- Fixed housing of a moisture balance's drying space, on a plastic case.
- Datum: weighing post's axis at the bench; x right, y rearward, z up, mm.
- Case: top z 85.5, falling forward at 18° from y −42 with a bend of radius 90; screws from below at (±50, −22), z 86.5, and (±40, 128), z 120.
- Post, 10 across, passes untouched through a grommet whose top is z 88.
- Steel floor sheet, underside z 101, screwed down at (±70, ±45), with an earth lug under it at (68, 18); drying at up to 199 °C above it.
- 20 ml spilt must drip into the case's gutter at (−68, 10) and leave leftward.
- Lid: 4 mm pin at y 151, z 138.5, barrel within x ±27; rests at (±84, −61), z 128. Open, 10 N acts 230 above the pin; its heel bears 9 below.
- In front pass a handle, 20 wide, z 105.5, and the lid's tongue, 94 wide, z 114.5.
- Fan 30 × 30 × 10, rear face y 147, middle z 109. Lamp's 220 V switch at (66, 96), ears' top z 122, screws 34 apart along x, worked by a 4 mm pin, finger-safe. Conduit, 8 across, (−77, 132); its clamp, for a hole of 4, (−17, 97).
- 3,000 a year.

Heat above, a plastic case below and liquid between them shape this housing. It is moulded in flame-retardant PBT with 30% glass, which stands more heat than ABS, with walls of 2.5 mm.

The well's floor lies 4 mm under the steel sheet at the far corners and 8 mm at the drain, and that air gap keeps it near 80 °C by estimate. Another 9 mm of air, 5 mm at the drain, separates it from the case. The rear fan blows through there, and the air leaves by a slit of 76 × 2 mm on each side.

Spilt liquid collects on about 156 × 129 mm. Water lies about 3 mm high on plastic, so on a level floor 20 ml would cover only a third of that and might never reach the drain. The floor therefore falls 4 mm to the drain from the far corners, at 1.45°. This draws 20 ml, a puddle 92 mm across, downhill with 0.2 N × 0.025, about 5 mN. Its edge clings with some 0.072 N/m × 0.092 m × 0.4, under 3 mN, so it runs. The pull falls with a puddle's area, though, and the cling only with its width, so they balance at 92 mm × 2.65 / 4.97, about 49 mm. If the spill splits up, a puddle smaller than that, of up to nearly 6 ml, stays and has to dry off in the heat.

A tube round the post rises 10.8 mm above the floor there, and a 5 mm drain drips into the gutter from a spout that ends at z 88. The screw bosses are blind, so none leaks; those of the legs are closed up to z 97, 2 mm above their holes, because the floor beside them lies lower.

A push on the open lid presses its heel on the rear wall with 10 × 230 / 9, about 256 N, and the pin pulls back with 10 N more. Two knuckles, each 30 mm long, spread this to 1.1 MPa.

The switch sits under the deck, behind a slot 6.5 mm wide, too narrow for a finger.

The part in build123d (millimetres):

```python
"""Chamber. The post's axis stands at y 172 (PAN_Y), so y is 172 more here than in the brief; x and z agree."""

import math
from functools import cache
from build123d import *

DRAFT = 1
HOT_WALL = 2.5
BOSS_D = 6
PILOT_D = 2.2
TOP_Z = 85.5
SLOPE, PANEL_Y, PANEL_Z = 18, 8, 46
RISE = math.tan(math.radians(SLOPE))
TOP = [(-40, PANEL_Z - (PANEL_Y + 40) * RISE, 0), (PANEL_Y + (TOP_Z - PANEL_Z) / RISE, TOP_Z, 90), (380, TOP_Z, 0)]
POST_FLANGE = 2.5
POST_SQUEEZE = 0.4
RIM_Z, DECK_Z, WELL_Z, PAN_Y = 123, 133, 101, 172
CHAMBER, WELL = (92.5, 94.5, 322, 9, 520), (79, 105, 236, 8, 510)
RIM = [(-40, RIM_Z, 0), (222, RIM_Z, 10), (254, DECK_Z, 10), (380, DECK_Z, 0)]
NOTCHES = [(48, 113), (13, 105.5)]  # half width and floor: for the lid's tongue, for the pan handle
SLIT_Y, SLIT_HIGH = (144, 220), 2
PIPS, PIP_D, PIP_HIGH = [(-84, 111), (84, 111)], 5.5, 5
SUMP_Z = WELL_Z - 4  # the floor sheet stands on bosses over an air gap, which keeps the plastic floor near 80 C at 199 C
FALL, FALL_ANGLE = 4, 1.45  # from SUMP_Z at the far corners down to the drain; on a level floor a spill would stay
FLOOR_SCREWS, FLOOR_PEGS = [(x, PAN_Y + y) for y in (-45, 45) for x in (-70, 70)], [(x, PAN_Y) for x in (-30, 30)]
LEGS, LEG_Z = [(-50, 150), (50, 150)], TOP_Z + 1  # in the fan's air, screwed from under the case's top
DECK_SCREWS, DECK_JOIN_Z = [(-40, 300), (40, 300)], 120
FLOOR_EARTH, LUG_WELL = (68, 190), (11, 24)  # the earth lug lies flat on the sheet, inside a rim
POST_TUBE = 19
TUBE_BORE = 15
TUBE_TOP = 105.5
DRAIN = (-68, 182)
DRAIN_D = 5
FAN_Z, FAN, FAN_Y, GRILLE_D, SPOKES = 109, 30, 319, 28, 7
SWITCH = (66, 268)
SWITCH_Z = 122
SWITCH_EARS = 34
STRIKER_SPOT = (SWITCH[0], SWITCH[1] - 0.8)  # the middle of the pin's sweep through the deck
SWITCH_SCREWS = [(SWITCH[0] + side * SWITCH_EARS / 2, SWITCH[1]) for side in (-1, 1)]
STRIKER_SLOT = (6.5, 10)
LOOM = (-77, 304)
LOOM_EYE = 11.5
CLAMP = (-17, 269)
CLAMP_HOLE = 4
HINGE_Y = 323
HINGE_Z = 138.5
BARREL_R = 5
KNUCKLE_X = (27, 57)
PIN_HOLE = 4.1
CUT, KEEP = Mode.SUBTRACT, Mode.INTERSECT


def lean(height, angle=DRAFT):
    return height * math.tan(math.radians(angle))


def plan(outline, inset=0):
    """An outline with a bowed front and round corners."""
    half, front, rear, corner, bow = outline
    with BuildSketch() as s:
        with Locations((0, rear - inset)):
            Rectangle(2 * (half - inset), 400, align=(Align.CENTER, Align.MAX))
        with Locations((0, front + bow)):
            Circle(bow - inset, mode=KEEP)
        fillet(s.vertices(), corner - inset)
    return s.face()


def prism(face, z0, z1, draft=DRAFT):
    """The face at z0, drawn to z1 and narrowing by the draft."""
    face = face.moved(Location((0, 0, z0)))
    return Solid.extrude_taper(face if face.normal_at().Z * (z1 - z0) > 0 else -face, (0, 0, z1 - z0), draft)


def under(line, dz=0, dy=0):
    """All that lies under a side line."""
    with BuildPart() as p:
        with BuildSketch(Plane.YZ) as s:
            Polygon((380 + dy, -40), *[(y + dy, z + dz) for y, z, _ in line[::-1]], (-40 + dy, -40), align=None)
            for y, z, radius in line:
                if radius:
                    fillet(s.vertices().sort_by_distance((y + dy, z + dz, 0))[0], radius)
        extrude(amount=160, both=True)
    return p.part


def block(x, y, z):
    return Solid.make_box(x[1] - x[0], y[1] - y[0], z[1] - z[0], Plane((x[0], y[0], z[0])))


def pegs(places, d, z0, z1, draft=DRAFT):
    """Upright cones, d across at z1 and widening toward z0."""
    r, high = d / 2, abs(z1 - z0)
    seats = [Plane((x, y, z0), z_dir=(0, 0, z1 - z0)) for x, y in places]
    return [Solid.make_cone(r + lean(high, draft), r, high, s) if draft else Solid.make_cylinder(r, high, s) for s in seats]


def boss(places, root, tip):
    """Feature: bosses for thread-forming screws."""
    add(pegs(places, BOSS_D, root, tip))
    add(pegs(places, PILOT_D, tip, root + math.copysign(1, tip - root), 0.6), mode=CUT)


def notch(half, floor, y1, grow=0):
    with BuildPart() as p:
        with BuildSketch(Plane.XZ.offset(-80)):
            Polygon(*[(s * (half + grow + lean(z - floor, 8)), z) for s, z in ((-1, floor - grow), (1, floor - grow), (1, 135), (-1, 135))], align=None)
        extrude(amount=80 - y1)
    return p.part


def floor_z(x, y):
    """The middle of the well's sloping floor, where pegs and bosses root."""
    return SUMP_Z - FALL - HOT_WALL / 2 + lean(math.dist((x, y), DRAIN), FALL_ANGLE)


def well_room(inset):
    """The room in the well, whose floor falls to the drain from all round."""
    low = SUMP_Z - FALL - inset
    well = prism(plan(WELL, -inset - lean(140 - RIM_Z, 2)), 140, low, 2)
    with BuildPart() as p:
        add(well.chamfer(FALL + 0.8 + inset / 2, None, well.edges().group_by(Axis.Z)[0]))
        add(pegs([DRAIN], DRAIN_D, 150, low, 90 - FALL_ANGLE), mode=KEEP)
    return p.part


@cache
def chamber_body(inset=0):
    with BuildPart() as p:
        add(prism(plan(CHAMBER, inset - lean(RIM_Z - 60)), 60, 150))
        add(under(RIM, -inset), mode=KEEP)
        if not inset:
            fillet([e for e in p.edges() if e.bounding_box().min.Z > 100 and not (abs(e.center().X) < 1 and 110 < e.center().Y < 310)], 2)
        add(well_room(inset), mode=CUT)
        add([notch(half, floor, 117, inset) for half, floor in NOTCHES], mode=CUT)
    return p.part


def hinge_bar(x0, x1, d):
    return Solid.make_cylinder(d / 2, x1 - x0, Plane((x0, HINGE_Y, HINGE_Z), z_dir=(1, 0, 0)))


def fan_slot():
    """Two channels into which the fan slides from below, and its stop."""
    half, back, roof = FAN / 2 + 0.2, FAN_Y + 2, DECK_Z - 1
    with BuildSketch() as s:
        Polygon((half, back), (half, back - 12.2), (half - 2.5, back - 12.2), (half - 2.5, back - 14.4), (half + 2.2, back - 14.4), (half + 2.2, back), align=None)
        mirror(about=Plane.YZ)
    ribs = [prism(f, roof, FAN_Z - FAN / 2 + 2, 0.5) for f in s.faces()]
    return ribs + pegs([(x, FAN_Y - 5) for x in (-10, 10)], 3, roof, FAN_Z + FAN / 2)


def oblong(spot, size, z0, z1, grow=0):
    """An upright with round ends, which lies along y."""
    with BuildSketch() as s:
        with Locations(spot):
            SlotOverall(size[1] + 2 * grow, size[0] + 2 * grow, rotation=90)
    return prism(s.face(), z0, z1)


def lug_well(grow=0):
    return oblong((FLOOR_EARTH[0], FLOOR_EARTH[1] + (LUG_WELL[1] - LUG_WELL[0]) / 2), LUG_WELL, SUMP_Z - HOT_WALL - 1, WELL_Z, grow)


inner, outer = KNUCKLE_X
with BuildPart() as p:
    add(chamber_body())
    add([pip.fillet(1.2, pip.edges().sort_by(Axis.Z)[-1:]) for pip in pegs(PIPS, PIP_D, RIM_Z - 1, RIM_Z + PIP_HIGH, 10)])
    add([chamber_body(HOT_WALL), *pegs(PIPS, 2.2, RIM_Z - HOT_WALL, RIM_Z + PIP_HIGH - HOT_WALL, 5)], mode=CUT)
    add(under(TOP), mode=CUT)
    add(block((-110, 110), SLIT_Y, (70, TOP_Z + SLIT_HIGH)), mode=CUT)
    for x in ((-outer, -inner), (inner, outer)):
        add([hinge_bar(*x, 2 * BARREL_R), block(x, (HINGE_Y - BARREL_R, HINGE_Y - 1.5), (DECK_Z - 2, HINGE_Z)), block(x, (HINGE_Y - 2, HINGE_Y), (HINGE_Z - BARREL_R, HINGE_Z))])
    add(hinge_bar(-outer, outer, PIN_HOLE), mode=CUT)
    add(fan_slot())
    boss(DECK_SCREWS, DECK_Z - HOT_WALL + 1, DECK_JOIN_Z)
    # The well's floor: the post tube, blind bosses and pegs for the sheet, the legs, the lug's well and the drain
    floor, tube_foot = floor_z(0, PAN_Y), TOP_Z + POST_FLANGE - POST_SQUEEZE
    add([*pegs([(0, PAN_Y)], POST_TUBE, floor, TUBE_TOP), *pegs([(0, PAN_Y)], POST_TUBE, floor, tube_foot), *pegs([DRAIN], DRAIN_D + 3, floor_z(*DRAIN), TOP_Z + 2.5), lug_well(2)])
    for spot in FLOOR_PEGS:
        add(pegs([spot], 3, floor_z(*spot), WELL_Z))
    for places, top, foot in ((FLOOR_SCREWS, WELL_Z, WELL_Z - 11.5), (LEGS, SUMP_Z, LEG_Z)):
        for spot in places:
            add(pegs([spot], BOSS_D, floor_z(*spot), top) + pegs([spot], BOSS_D, floor_z(*spot), foot))
    add([*pegs([(0, PAN_Y)], TUBE_BORE, tube_foot, TUBE_TOP), *pegs([DRAIN], DRAIN_D, TOP_Z, SUMP_Z), lug_well(), *pegs(FLOOR_SCREWS, PILOT_D, WELL_Z, WELL_Z - 9.7, 0.6), *pegs(LEGS, PILOT_D, LEG_Z, SUMP_Z - 2, 0.6)], mode=CUT)
    # The deck: the switch's bosses, its rimmed slot, the conduit's eye and the clamp's hole
    boss(SWITCH_SCREWS, DECK_Z - HOT_WALL + 1, SWITCH_Z)
    add(oblong(STRIKER_SPOT, STRIKER_SLOT, DECK_Z - 1, DECK_Z + 1.5, 2))
    add([oblong(STRIKER_SPOT, STRIKER_SLOT, DECK_Z - HOT_WALL, DECK_Z + 1.5), *pegs([CLAMP], CLAMP_HOLE, DECK_Z - HOT_WALL, DECK_Z, 0)], mode=CUT)
    with Locations((*LOOM, DECK_Z - HOT_WALL / 2)):
        Cylinder(LOOM_EYE / 2 + 2, HOT_WALL, mode=CUT)
        Torus(LOOM_EYE / 2 + 2, 2)
    with BuildSketch(Plane((0, CHAMBER[2] + 2, FAN_Z), x_dir=(-1, 0, 0), z_dir=(0, 1, 0))):
        Circle(GRILLE_D / 2)
        Circle(5.5, mode=CUT)
        with PolarLocations(4.6, SPOKES):
            Rectangle(1.8, GRILLE_D / 2, align=(Align.CENTER, Align.MAX), mode=CUT)
    extrude(amount=-5, mode=CUT)

result = p.part
```
